- Job: the sliding inner half of an adjustable leg under a roller stand.
- Datum: its upper end.
- Outer sleeve: bore 53 ±0.25 mm, 495 mm deep to a flat stop. A clamp squeezes the sleeve's lowest 50 mm on to the leg at any height; there the sleeve is slit, 6 mm wide at the front and rear.
- Lower end: a drawn plug is welded under it. The plug has a brim 51 mm across and a crown 39.8 mm across that reaches up inside. This end must stay outside the sleeve.
- Travel: at least 390 mm. The user must see when less than about 90 mm is left in the sleeve.
- Room: at the lowest table height, 510 mm of length is available.
- Load: 2.4 kN in compression.
- Coolant and oil; 12,000 a year.

A round tube can be clamped at any height and in any direction. The leg is 52 × 2 mm precision tube in S235, which leaves 0.5 to 1.5 mm of play in the sleeve across both tolerances: free to slide, yet close enough for the clamp to take up.

- Compression is only 2,400 N / 314 mm² = 8 N/mm². The 2 mm wall gives the plug's weld a sound edge, and its 48 mm bore clears the crown by 4 mm all round.
- The length is 500 mm. Pushed home, the leg meets the stop with 5 mm still outside, so the welded end never enters the sleeve.
- A 5 mm hole lies 95 mm below the upper end. When it comes out under the sleeve, the leg is at its limit, after 400 mm of travel. If it faces a slit, it already shows there with about 145 mm left inside; that isn't yet the limit.

The tube is sawn, drilled and zinc plated after welding. Its open top lets the bath drain.

CAD program (CadQuery, mm):

```python
"""Leg, upright along z: its lower end lies on z = 0, its upper end on z = LEG_L."""

import cadquery as cq

LEG_D, LEG_WALL, LEG_L = 52, 2, 500  # EN 10305-2, +-0.25: 0.5 to 1.5 of play in the sleeve
LIMIT_HOLE, LIMIT_L = 5, 95  # comes out under the sleeve when only this length is left in it


def make_tube(d, wall, length):
    return cq.Workplane("XY").circle(d / 2).circle(d / 2 - wall).extrude(length)


limit_hole = (
    cq.Workplane("XZ", origin=(0, 0, LEG_L - LIMIT_L))
    .circle(LIMIT_HOLE / 2)
    .extrude(LEG_D, both=True)
)
leg = make_tube(LEG_D, LEG_WALL, LEG_L).cut(limit_hole)

result = leg
```
